- Holds the main bearing of a robot's forearm roll joint on its drive. Datum: the drive's output face, z = 0, and its axis.
- Drive: case 56 mm across, front face at z −1, six M3 threads on a 50 mm circle; it reaches 60 °C.
- Bearing: 65 mm outside, 7 wide, lower face at z 12.5. It must not load the drive's own bearing along the axis.
- Between them two flat leads coil round a 35 mm neck; below z 2 it is 38 mm across, and turns inside this piece. They enter at 0° through a soft grip 12.6 mm wide.
- Plastic forearm shell around it, bored 69.92 mm.
- The next link turns above z 20.5. A groove in its underside, 65 to 70.8 mm across and up to z 22.6, leaves room for a stop on this piece's rim. Its 4 mm steel stop pin, at 33.5 mm radius, ends at z 20.2. This piece must stop it at 321° and 294°, leaving the 333° between free, against 12 N m.
- Tilting load: 10 N m. Quantity: 100 a year.

The bearing and the drive must share one axis and keep it when warm. A ring turned from aluminium bar gives both fits in metal, and it spreads the drive's heat.

A 3 mm skirt centres it on the case, and a 3 mm floor takes six countersunk screws. Above that is a 64 mm chamber for the leads, with 14.5 mm between its wall and the neck. The bearing's seat is 0.04 mm tight. Its step lies at z 12.2, so the outer ring has 0.3 mm below it and can't push on the drive's bearing.

Outside it is 70 mm, a light press in the shell. A 12 mm slot is milled through skirt and floor so that the leads can be laid in sideways.

The rim is turned 3.2 mm high, and the mill leaves a lug about 12 mm long between the two stop angles. At 12 N m it takes 12 / 0.0335 = 358 N, which on about 12 x 2 mm is 15 MPa in shear. Its ends are cut to suit the pin's width.

CAD program (CadQuery, mm):

```python
"""Small roll housing."""

import cadquery as cq

RANGE = {"base turn": (-125, 145), "shoulder": (-35, 98), "upper arm roll": (-35, 190), "elbow": (-45, 90), "forearm roll": (-125, 200), "wrist bend": (-90, 90), "wrist swing": (-90, 90)}
CLEAR = {2: 2.4, 3: 3.4, 4: 4.5}  # clearance holes
SINK_D = 6.9  # 90 degree countersink for ISO 10642 M3
ROLL_TIGHT = 0.04
DOWEL_D = 4
SMALL_D = 56
OUTPUT_PROUD = 1
FRONT_PCD = 50
ROLL_OD = 65
SLEEVE_D, SLEEVE_TOP, SKIRT = 70, 19, {"Large": 6, "Small": 3}  # the aluminium housing: it is centred on the actuator's case by its skirt, and carries the bearing
SLEEVE_FLOOR, WEB_HOLE, RING_FLOAT = 3, 40, 0.3  # the last is the gap between the outer ring and the step below it, so that the step does not strain the actuator's own bearing
CHAMBER_D = 64  # the leads lie in a spiral between it and the hub's neck
WRAP = {"base turn": 1260, "upper arm roll": 1080, "forearm roll": 1350}  # the spiral's angle with the joint at 0
HUB_SEAT_Z = 12.5
NOTCH_W = 12
GRIP_H = 6
GRIP_ROOM = GRIP_H + 0.3
OVERRUN = 4
RIM_LUG_H = {"base turn": 3.8, "forearm roll": 3.2}  # a lug on the housing's rim runs in a groove under the next link, and meets a steel stop there
KEY_L = 20
STOPS = {"base turn": (0, 32.5, KEY_L), "forearm roll": (180, 33.5, DOWEL_D)}  # each one's angle and radius on the hub, and its width
FAR = 80


def turned(profile):
    """Revolves (r, z) corners about the z axis; the profile is closed along that axis."""
    corners = [(0, profile[0][1]), *profile, (0, profile[-1][1])]
    return cq.Workplane("XZ").polyline(corners).close().revolve(360, (0, 0), (0, 1))


def sector(r, z, angles):
    """Part of a ring about the z axis."""
    section = cq.Workplane("XZ").polyline([(r[0], z[0]), (r[1], z[0]), (r[1], z[1]), (r[0], z[1])]).close()
    return section.revolve(angles[1] - angles[0], (0, 0), (0, 1)).rotate((0, 0, 0), (0, 0, 1), angles[0])


def free_range(joint):
    low, high = RANGE[joint]
    return low - OVERRUN, high + OVERRUN


def stop_sweep(joint):
    """The angles on the housing between which the middle of that stop moves."""
    return [WRAP[joint] + STOPS[joint][0] + angle for angle in free_range(joint)]


BREAK = 0.4  # on turned edges
SEAT_R, FLOOR_Z = (ROLL_OD - ROLL_TIGHT) / 2, SLEEVE_FLOOR - OUTPUT_PROUD
ROLL_SLEEVE = [(CHAMBER_D / 2, FLOOR_Z), (CHAMBER_D / 2, HUB_SEAT_Z - RING_FLOAT), (SEAT_R, HUB_SEAT_Z - RING_FLOAT), (SEAT_R, SLEEVE_TOP - BREAK), (SEAT_R + BREAK, SLEEVE_TOP)]
LUGGED_SLEEVE = {joint: [*ROLL_SLEEVE, (SEAT_R + BREAK, SLEEVE_TOP + h - BREAK), (SEAT_R + 2 * BREAK, SLEEVE_TOP + h)] for joint, h in RIM_LUG_H.items()}  # a higher rim, of which the mill leaves the lug
CASE_PLAY = 0.04


def sleeve(d, case_d, skirt, inside):
    """What the four housings share: a skirt that fits the actuator's case, and a floor that is screwed to its front."""
    low, top, pilot = -OUTPUT_PROUD - skirt, inside[-1][1], (case_d + CASE_PLAY) / 2
    body = turned([(d / 2 - BREAK, low), (d / 2, low + BREAK), (d / 2, top - BREAK), (d / 2 - BREAK, top)])
    body = body.cut(turned([(pilot + BREAK, low), (pilot, low + BREAK), (pilot, -OUTPUT_PROUD), (WEB_HOLE / 2, -OUTPUT_PROUD), (WEB_HOLE / 2, FLOOR_Z), *inside]))
    return (
        body.copyWorkplane(cq.Workplane("XY", origin=(0, 0, FLOOR_Z)))
        .polarArray(FRONT_PCD / 2, 30, 360, 6)
        .hole(SINK_D, 0.1)
        .copyWorkplane(cq.Workplane("XY", origin=(0, 0, FLOOR_Z - 0.1)))
        .polarArray(FRONT_PCD / 2, 30, 360, 6)
        .cskHole(CLEAR[3], SINK_D, 90)
    )


size = "Small"
stops = "forearm roll"

part = sleeve(SLEEVE_D, SMALL_D, SKIRT[size], LUGGED_SLEEVE[stops])

part = part.cut(sector((SEAT_R, FAR), (SLEEVE_TOP, FAR), stop_sweep(stops)))
for angle in stop_sweep(stops):  # the lug's ends lie square to the stop
    end = (
        cq.Workplane("XY", origin=(0, 0, SLEEVE_TOP))
        .box(FAR, STOPS[stops][2], FAR - SLEEVE_TOP, centered=(False, True, False))
        .rotate((0, 0, 0), (0, 0, 1), angle)
    )
    part = part.cut(end)

# the leads are laid in through this slot
slot = (
    cq.Workplane("XY", origin=(0, 0, GRIP_ROOM - OUTPUT_PROUD - SKIRT[size]))
    .center(FAR / 2, 0)
    .rect(FAR, NOTCH_W)
    .extrude(-FAR)
)
part = part.cut(slot)

result = part
```
